When our combat robot lands on its back it rides on its rear tyres and on a cap over each upright. Design the left cap; one a year.

Datum: x rearward, z up from the floor, y outward, in mm. The upright is a plate from y 30 to 40. Its ear has a 10 radius about (-20, 83), its nose a 19.5 radius about the weapon shaft at (-43, 51), and its back slopes down rearward at 19° to (44, 46). Screws of 4 mm enter its outer face at (-27.7, 66.5) and (1, 56).

The cap must clear three neighbours. The armour's face rises at 50° from (-77, 0) to (-27.5, 59), with a pocket 5 deep round the shaft bolt, and its top edge falls from there to (-19.3, 56.3). Behind it, outside the upright, the top plate's upper face falls rearward at 17° from (-20, 54.5) and levels out at z 46. The centre cover, 5.5 thick, lies on the upright's sloping back and reaches 25.2 up it from (44, 46).

The weapon sweeps a radius of 48 about the shaft; the rear tyre is 54 across, at (60.3, 27). Inverted, the weapon should clear the floor by 5. A key must reach the shaft bolt, in a 19 mm recess. A 4 mm lock pin passes at (-21, 79.5), through an O-ring 8.4 across that the cap must keep in its groove. A hand may push the ear sideways with 100 N.

Floor clearance sets the rim. On the bare ear, the line from ear to tyre passes only 0.7 mm from the weapon's sweep. A 5.5 mm rim round the ear raises that to 6.6 mm.

The cap is a shell that follows the plate's curved edge, so I print it in PA12. It reaches 7 mm over the plate's edge with 0.3 mm of play. The two screws hold the cap on, and as their countersunk heads leave no play, they also take a landing first. The edge of the plate helps only in a hard one, once the cap has given by those 0.3 mm. The plate's outer face carries an inward push. The outer wall is 5 mm, which takes the countersunk heads. Two pockets on its inner side thin it to 2.5 mm away from the screws.

A 19 mm hole lets the key reach the shaft bolt. The 22 mm collar round it dips 4.3 mm into the armour's pocket. Elsewhere the cap stands 0.8 mm off the armour's face, at least 0.7 mm off its top edge and the top plate, and 0.3 mm off the centre cover. The lock pin passes a 6.5 mm hole, wide enough for the pin but smaller than the O-ring, so the ring stays in. How the shell and its two screws bear 100 N and hard landings is to be tested.

The model, in CadQuery:

```python
"""Ear cap left."""

import cadquery as cq
from math import asin, atan2, cos, degrees, hypot, radians, sin, tan

BASE_Z, BASE_T = 3, 3
FLOOR = BASE_Z + BASE_T
WALL_T = 10
UPRIGHT_Y = 30
UPRIGHT_OUT = UPRIGHT_Y + WALL_T
BACK_X = 44
NOSE_X, NOSE_ANGLE, ARMOUR_T = -77, 50, 8   # the armour's face meets the floor at NOSE_X
SPINE_Z, SPINE_ANGLE = 46, 19               # sloping back of the uprights
CORNER_R = 3
ROTOR = (-43, 51)
LOCK = (-21, 79.5)
NOSE_R, EAR, EAR_R, NAPE_R = 19.5, (-20, 83), 10, 8
CAP_RIM, CAP_NOSE_R, CAP_Y, CAP_T, CAP_PLAY = 5.5, 26, 33, 5, 0.3
CAP_TAIL, CAP_TAIL_DROP, CAP_HEEL, CAP_GAP = 25.5, 6.1, (3, 48.5), 0.8
CAP_SCREWS = [(-27.7, 66.5), (1, 56)]
RECESS_D = 19
CAP_RING_D = 22
CAP_LOCK_D = 6.5
CAP_POCKETS, CAP_POCKET_DEPTH = [[(-22, 61), (-5, 54.5), (-5, 62), (-11, 64), (-11, 73), (-22, 73)], [(-61, 48), (-56, 48), (-54, 60), (-35, 65), (-27, 76), (-27, 89), (-61, 58)]], 2.5
CLEAR = 4.2
SINK = 8
ARMOUR_TOP = 77


def polar(r, angle, centre=(0, 0)):
    return centre[0] + r * cos(radians(angle)), centre[1] + r * sin(radians(angle))


def stepped(start, angle, run, rise):
    """The point run along a slope from start, and rise square to it."""
    return polar(rise, angle + 90, polar(run, angle, start))


def nose(up, depth=0):
    """A point up the armour's face, and depth behind it."""
    return stepped((NOSE_X, 0), NOSE_ANGLE, up, -depth)


def spine(forward, rise=0):
    """A point forward from the back panel along the sloping back of an upright."""
    return stepped((BACK_X, SPINE_Z), -SPINE_ANGLE, -forward, rise)


def spine_at(x, rise=0):
    return x, SPINE_Z + (BACK_X - x) * tan(radians(SPINE_ANGLE)) + rise / cos(radians(SPINE_ANGLE))


def heading(a, b):
    return degrees(atan2(b[1] - a[1], b[0] - a[0]))


def tangent(a, ra, b, rb):
    """The ends of the line that touches two circles, which lie on its left."""
    length = hypot(b[0] - a[0], b[1] - a[1])
    out = heading(a, b) + degrees(asin((ra - rb) / length)) - 90
    return polar(ra, out, a), polar(rb, out, b)


def lobe(centre, r):
    return (*centre, 0, r)


def outline(z, *nodes):
    """A wire at z, anticlockwise through corners (x, y), rounded corners (x, y, radius) and round lobes."""
    nodes = [(*n, 0, 0)[:4] for n in nodes]
    runs = [tangent(nodes[k - 1][:2], nodes[k - 1][3], n[:2], n[3]) for k, n in enumerate(nodes)]
    turns = []
    for k, (x, y, radius, reach) in enumerate(nodes):
        before, after = runs[k], runs[(k + 1) % len(nodes)]
        start, end = before[1], after[0]
        if radius:
            a, b = heading(*before), heading(*after)
            trim = radius * abs(tan(radians(b - a) / 2))
            start, end = polar(-trim, a, start), polar(trim, b, end)
        turns.append((start, end, radius or reach))

    wire = cq.Workplane("XY", origin=(0, 0, z)).moveTo(*turns[-1][1])
    for start, end, is_round in turns:
        wire = wire.lineTo(*start)
        if is_round:
            wire = wire.tangentArcPoint(end, relative=False)
    return wire.close()


def make_ear_cap_left():
    """Wraps the ear of an upright, and is what the robot rides on upside down.

    Drawn in side view: X is the brief's x, Y is its z, and Z is its y, outward."""
    out = UPRIGHT_OUT + CAP_T
    height = out - CAP_Y
    body = outline(
        CAP_Y, CAP_HEEL, spine(CAP_TAIL, -CAP_TAIL_DROP), spine(CAP_TAIL, CAP_RIM),
        (*spine_at(EAR[0] + EAR_R + CAP_RIM, CAP_RIM), CORNER_R),
        lobe(EAR, EAR_R + CAP_RIM), lobe(ROTOR, CAP_NOSE_R), (ROTOR[0], 20),
    ).extrude(height)
    armour = outline(
        CAP_Y, nose(0, -CAP_GAP), (CAP_HEEL[0], 0), CAP_HEEL, nose(ARMOUR_TOP + 1, -CAP_GAP)
    ).extrude(height)
    ring = cq.Workplane("XY", origin=(*ROTOR, CAP_Y)).circle(CAP_RING_D / 2).extrude(height)
    seat = outline(
        CAP_Y, (BACK_X, FLOOR), spine(0, CAP_PLAY),
        (*spine_at(EAR[0] + EAR_R + CAP_PLAY, CAP_PLAY), NAPE_R),
        lobe(EAR, EAR_R + CAP_PLAY), lobe(ROTOR, NOSE_R + CAP_PLAY), nose(40, ARMOUR_T),
    ).extrude(UPRIGHT_OUT - CAP_Y)
    body = body.cut(armour).union(ring).cut(seat)

    for pocket in CAP_POCKETS:
        body = body.cut(
            cq.Workplane("XY", origin=(0, 0, UPRIGHT_OUT))
            .polyline(pocket).close()
            .extrude(CAP_POCKET_DEPTH)
            .edges("|Z").fillet(1.5)
        )

    return (
        body.faces(">Z").workplane(origin=(0, 0, out))
        .pushPoints([ROTOR]).hole(RECESS_D)
        .pushPoints([LOCK]).hole(CAP_LOCK_D)
        .pushPoints(CAP_SCREWS).cskHole(CLEAR, SINK, 90)
    )


result = make_ear_cap_left()
```
